- Clamps the outer rings of a bearing pair into its block, so that a ball screw cannot shift.
- Datum (mm): screw axis, and the pair's exposed face.
- Rings: 28 outside. Touch them only beyond 24 diameter.
- The block's face stands 0.8 proud of the rings, and up to 1.3 with a narrow pair. The clamp must still bear on the rings, not the block.
- Block: 32 wide, its top 16 above the axis, M3 threads on a 25 square. Each screw pulls 2.2 kN. In a stall the rings push outward with 2,260 N.
- A 16 diameter collar turns in the middle. A 25 diameter locknut turns 7 in front of the rings.
- A straight 4 mm hex driver must pass at 17.55 across, 7.27 above and below the axis, on both sides.
- 300 a year, indoors, greased.

Four screws pull 8.8 kN in all on a small plate with a hole in its middle. I estimate up to 330 MPa at the bore's edge, which would bend mild steel for good. S355 yields at 355, so it holds with little margin, and the first ones need checking for flatness after tightening and after a stall. The 8.8 kN keeps the rings seated against 2,260 N.

A 6 mm laser blank is milled down to 4.5 round a 1.5 high spigot. The spigot enters the seat at 27.95 and leaves 0.7 to the block, or 0.2 with the narrowest pair, so the force always reaches the rings. Its face is sunk 0.5 inside 24 diameter, to stay off the seals and inner ring.

The bore is 18, 1 clear of the collar. The full 6 thickness leaves 1 to the locknut. Four scallops of 6 radius in the sides let the driver through.

CAD program (FreeCAD, mm):

```python
"""Retainer. Z runs along the screw's axis toward the rings, from the plate's inner face; the pair's exposed face lies at z = 1.5."""

import math
import FreeCAD as App
import Part
from FreeCAD import Vector

CLEAR = {3: 3.4, 4: 4.5, 5: 5.5, 6: 6.6}  # clearance holes
FIT = 0.05
FLANGE_PCD = 38
NUT_PORT_ANGLE = 22.5  # the ball nut, whose flange's screws the driver reaches, is fitted turned back by as much
FLANGE_HOLES = (0, 45, 180, 225, 135, 315)
FLANGE_SCREWS = [angle - NUT_PORT_ANGLE for angle in FLANGE_HOLES[:4]]  # as fitted: two on each side, above and below the axis
FIXED_BEARING_D = 28
TOWER_W = 32
SHOULDER_D, RELIEF = 24, 0.5  # block and retainer bear on the outer rings only
SCALLOP_R, SCALLOP_X = 6, 14.5  # four scallops along fixed block and retainer let a straight driver reach the flange's screws
RETAINER_T, RETAINER_SQUARE, RETAINER_R, RETAINER_BORE, SPIGOT_L = 4.5, 25, 3, 18, 1.5  # it stays elastic under four M3 at 1.3 N m
COLLAR_CHAMFER = 0.3


def on_flange(angle):
    return FLANGE_PCD / 2 * math.cos(math.radians(angle)), FLANGE_PCD / 2 * math.sin(math.radians(angle))


def pillars(r, x, y):
    """Four cylinders through the plate, at (+-x, +-y)."""
    return [Part.makeCylinder(r, RETAINER_T + 2, Vector(i * x, j * y, -RETAINER_T - 1)) for i in (-1, 1) for j in (-1, 1)]


def scallops():
    """In line with the flange's screws, about the screw's axis."""
    return pillars(SCALLOP_R, SCALLOP_X + SCALLOP_R, abs(on_flange(FLANGE_SCREWS[0])[1]))


plate = Part.makeBox(TOWER_W, TOWER_W, RETAINER_T, Vector(-TOWER_W / 2, -TOWER_W / 2, -RETAINER_T))
plate = plate.makeFillet(RETAINER_R, [e for e in plate.Edges if e.BoundBox.ZLength > RETAINER_T / 2])
plate = plate.cut(scallops())

spigot = Part.makeCylinder((FIXED_BEARING_D - FIT) / 2, SPIGOT_L)
rim = [e for e in spigot.Edges if isinstance(e.Curve, Part.Circle) and abs(e.CenterOfMass.z - SPIGOT_L) < 1e-3]
spigot = spigot.makeChamfer(COLLAR_CHAMFER, rim)

retainer = plate.fuse(spigot)
bore = Part.makeCylinder(RETAINER_BORE / 2, RETAINER_T + SPIGOT_L + 2, Vector(0, 0, -RETAINER_T - 1))
retainer = retainer.cut(bore)
retainer = retainer.cut(Part.makeCylinder(SHOULDER_D / 2, RELIEF + 1, Vector(0, 0, SPIGOT_L - RELIEF)))
retainer = retainer.cut(pillars(CLEAR[3] / 2, RETAINER_SQUARE / 2, RETAINER_SQUARE / 2))

result = retainer
Part.show(result)
```
